Two folding blades swing on the upright posts of a drone's propeller hub. A part on top has to keep them on and help the posts, which the blades pull apart with 6 kN each at full speed.

Interfaces, from the rotor's axis:

- Posts stand at y = ±38. Each is 14.9 mm across, with a tip of 11.96 mm that rises 2.6 mm above its shoulder.
- Each tip has an M6 thread for a screw with an 18 mm washer.
- The hub's middle pillar, level with the shoulders, passes two M5 screws at y = ±14.5.
- Under the part, a wave washer of 15 mm bore and 28 mm outside lies over each blade and must be held down over its whole width.

It should take about half of each post's pull. It spins at 4,500 rpm in spray, so keep it light and balanced. 1,600 a year.

Because the posts pull in opposite directions, one plate that joins their tips cancels the forces within itself. It is 3 mm 7075-T6, laser-cut with the eyes left at 11 mm. Both are then bored and reamed to 12 mm in one clamping on a mill, 76 ± 0.02 mm apart, so that they bear on the tips at once. A reamer alone would follow the laser's holes, which can lie 0.1 mm out, and the tips have only 0.04 mm of play. The plate is anodised against the spray, as bare 7075 pits when wet; 12 mm is the eyes' size after that.

Three millimetres also stands 0.4 mm above the tips, so the M6 washers press on the plate and not on the posts.

The ends are 28 mm discs that cover the wave washers. Between them the plate narrows to 20 mm, with 8 mm fillets where the widths meet.

Half of 6 kN is 3 kN of tension. Beside an eye there is 16 x 3 = 48 mm², or 63 MPa on average; at an M5 hole 14.5 x 3 = 43.5 mm², or 69 MPa. The eye's edge sees a good deal more than the average, which is why I choose 7075. The shape is the same both ways round, so it balances.

CAD program (FreeCAD, mm):

```python
"""Propeller clamp."""

import math

import FreeCAD as App
import Part
from FreeCAD import Vector

M5_CLEAR = 5.5
PIVOT_R = 38
HUB_W = 30
HUB_SCREWS = [(0, -14.5), (0, 14.5)]
POST_EYE = 12
CAP_PLATE = 3

END_R = HUB_W / 2 - 1
HALF_W = (HUB_W - 10) / 2
FILLET_R = 8

# Fillet centres lie at (+-fx, +-fy), tangent to the straight sides and the round ends
fx = HALF_W + FILLET_R
dy = math.sqrt((END_R + FILLET_R) ** 2 - fx ** 2)
fy = PIVOT_R - dy
half_angle = math.atan2(dy, fx) / 2
mx = fx - FILLET_R * math.cos(half_angle)
my = fy + FILLET_R * math.sin(half_angle)
tx = fx * END_R / (END_R + FILLET_R)
ty = PIVOT_R - dy * END_R / (END_R + FILLET_R)


def arc(a, b, c):
    return Part.Arc(Vector(*a), Vector(*b), Vector(*c)).toShape()


outline = Part.Wire([
    Part.LineSegment(Vector(HALF_W, -fy), Vector(HALF_W, fy)).toShape(),
    arc((HALF_W, fy), (mx, my), (tx, ty)),
    arc((tx, ty), (0, PIVOT_R + END_R), (-tx, ty)),
    arc((-tx, ty), (-mx, my), (-HALF_W, fy)),
    Part.LineSegment(Vector(-HALF_W, fy), Vector(-HALF_W, -fy)).toShape(),
    arc((-HALF_W, -fy), (-mx, -my), (-tx, -ty)),
    arc((-tx, -ty), (0, -PIVOT_R - END_R), (tx, -ty)),
    arc((tx, -ty), (mx, -my), (HALF_W, -fy)),
])
part = Part.Face(outline).extrude(Vector(0, 0, CAP_PLATE))

holes = [Part.makeCylinder(M5_CLEAR / 2, CAP_PLATE + 2, Vector(x, y, -1)) for x, y in HUB_SCREWS]
holes += [Part.makeCylinder(POST_EYE / 2, CAP_PLATE + 2, Vector(0, y, -1)) for y in (-PIVOT_R, PIVOT_R)]
part = part.cut(holes)

result = part
Part.show(result)
```
